This is the lower half of the camera housing under a small drone, and the first thing to touch a stone in a bad landing: allow 30 N upward. Take the lens axis as datum, in the joint plane z = 0, with the lens toward -y.

The upper half's rim runs from y = -37 to 2. It is about 15 mm wide in front, 24 mm from y = -15 to -6, and 23 mm at the back. Two spigots, 3.8 mm across and 0.8 mm long, point down from it at (±7.5, -14), with 1.6 mm pilot holes for 2 x 6 mm tapping screws.

Between the halves lies a module 15 wide, 6 long and 13 mm high, centred at y = -4.9, with an 8.4 mm barrel to the front. Its card holder, 12.6 x 2.2 mm, opens at the back. Stay above z = -15. Outdoors, dry; 120,000 a year.

The rim follows the upper half, and the body is a rounded tub that reaches 9.6 mm below the lens axis, well inside the limit. ABS with a 1.3 mm wall takes knocks, and injection moulding forms the whole piece with a plain two-part tool.

Sockets 4.0 mm across receive the spigots with 0.1 mm all round, so the spigots carry sideways load and the screws only clamp. The screw heads sit in wells 4.3 mm wide, above the underside and out of reach of stones. A floor of 1.6 mm under each socket leaves 4.4 mm of a 6 mm screw for the upper half.

Ribs 1 mm thick support the module from below and keep it from sliding along the lens axis. The front has half of the barrel's opening, 0.1 mm clear of the lens. The back wall is notched for the card.

CAD program (FreeCAD, mm):

```python
"""Camera bottom."""

import math
import FreeCAD as App
import Part
from FreeCAD import Vector

WALL = 1.3
DRAFT = 1
CORE_DRAFT = 0.6
CLEAR, WELL, WELL_FLOOR = 2.3, 4.3, 1.6
RIB = 1
CAMERA_FRONT, CAMERA_BACK, CAMERA_Y = -37, 2, -14
CAMERA = [(-38, 7.2, 7.2, 2), (-31, 8, 7.9, 2), (-24, 10.2, 9, 2.5), (-15, 12, 9.6, 3.2), (-6, 12, 9.6, 3.2), (3, 11.2, 9.2, 3.2)]  # y, half width, half height, fullness
CAMERA_SCREW, LENS_D = 7.5, 8.4
CAMERA_SPIGOT, PILOT_PLAY = (3.8, 0.8), 0.2  # the top's bosses enter the bottom's
MODULE_SIZE, MODULE_Y, CARD_HOLDER = (15, 6, 13), -4.9, (12.6, 12, 2.2)  # the holder takes a microSD card from behind


def peg(at, start, end, d, draft=CORE_DRAFT):
    """An upright cone of diameter d at the height start, which widens toward the height end."""
    length = abs(end - start)
    return Part.makeCone(d / 2, d / 2 + length * math.tan(math.radians(draft)), length, Vector(at[0], at[1], start), Vector(0, 0, end - start))


def block(x, y, length, width, start, end, draft=CORE_DRAFT):
    """An upright block that has this length and width at the height start, and widens toward the height end."""
    height = abs(end - start)
    grow = height * math.tan(math.radians(draft))
    a, b = length / 2, width / 2
    solid = Part.makeWedge(-a, 0, -b, -b - grow, -a - grow, a, height, b, b + grow, a + grow)
    solid.rotate(Vector(0, 0, 0), Vector(1, 0, 0), 90 if end > start else -90)
    solid.translate(Vector(x, y, start))
    return solid


def boss(at, d, depth):
    """A screw boss, round toward the middle, which runs out into the side wall and widens downward."""
    x, y = at
    r = d / 2
    wide = r + depth * math.tan(math.radians(CORE_DRAFT))
    nose = Part.makeCone(wide, r, depth, Vector(x, y, -depth), Vector(0, 0, 1), 180)
    nose.rotate(Vector(x, y, 0), Vector(0, 0, 1), math.copysign(90, x))
    corners = [Vector(x, y - r, 0), Vector(x, y + r, 0), Vector(x, y + wide, -depth), Vector(x, y - wide, -depth)]
    web = Part.Face(Part.makePolygon(corners + corners[:1])).extrude(Vector(math.copysign(12 - r, x), 0, 0))
    return nose.fuse(web).removeSplitter()


def arch(y, half, crown, base, fullness):
    """A section of this half width that stands at the height base. Fullness 2 is an ellipse, 3 is nearly square; the sides lean in for draft."""
    rise = crown - base
    side, top = 0.8 + 0.45 * (fullness - 2), min(0.31 + 0.65 * (fullness - 2), 0.7)
    knee = 1 - 0.035 * side * rise / half
    handles = [(-1, 0), (-knee, side), (-top, 1.6 - side / 2), (top, 1.6 - side / 2), (knee, side), (1, 0)]
    points = [Vector(half * across, y, base + rise * up) for across, up in handles]
    curve = Part.BezierCurve()
    curve.setPoles(points)
    return Part.Wire([curve.toShape(), Part.makeLine(points[-1], points[0])])


CAMERA_SCREWS = [(CAMERA_SCREW, CAMERA_Y), (-CAMERA_SCREW, CAMERA_Y)]


def camera_form(wall):
    base = -0.5 if wall else 0
    sections = [arch(y, half - wall, high - wall, base, full) for y, half, high, full in CAMERA]
    body = Part.makeLoft(sections, True, False, False, 8)
    ends = block(0, (CAMERA_FRONT + CAMERA_BACK) / 2, 40, CAMERA_BACK - CAMERA_FRONT - 2 * wall - 0.4, 11, -1, DRAFT)
    form = body.common(ends).Solids[0]
    return form.mirror(Vector(0, 0, 0), Vector(0, 0, 1))


depth = 12
spigot, sunk = CAMERA_SPIGOT

# The hollow, less what stands in it
inside = [boss(at, WELL + 2.2, depth) for at in CAMERA_SCREWS]
for x in (-8, 8):  # stepped ribs hold the module
    inside.append(block(x, MODULE_Y, 10, RIB, -(MODULE_SIZE[2] / 2 + 0.05), -depth))
    for end in (1, -1):
        inside.append(block(x, MODULE_Y + end * (MODULE_SIZE[1] / 2 + 0.6), 10, RIB, -(LENS_D / 2 + 0.6), -depth))
room = camera_form(WALL).cut(inside)

# Openings for the lens and the card holder
lens = Part.makeCylinder(LENS_D / 2 + 0.1, 4, Vector(0, CAMERA_FRONT + 3, 0), Vector(0, -1, 0))
card = block(0, CAMERA_BACK, CARD_HOLDER[0] + 0.3, 4, -(CARD_HOLDER[2] / 2 + 0.15), 0.5)

# Spigot seats, screw wells and clearance holes
cuts = []
for at in CAMERA_SCREWS:
    cuts.append(peg(at, -sunk, 0.5, spigot + PILOT_PLAY))
    cuts.append(peg(at, -sunk - WELL_FLOOR, -depth, WELL))
    cuts.append(peg(at, -sunk, -sunk - WELL_FLOOR - 1, CLEAR))

half = camera_form(0).cut(room).cut([lens, card]).cut(cuts)

result = half.removeSplitter()
Part.show(result)
```
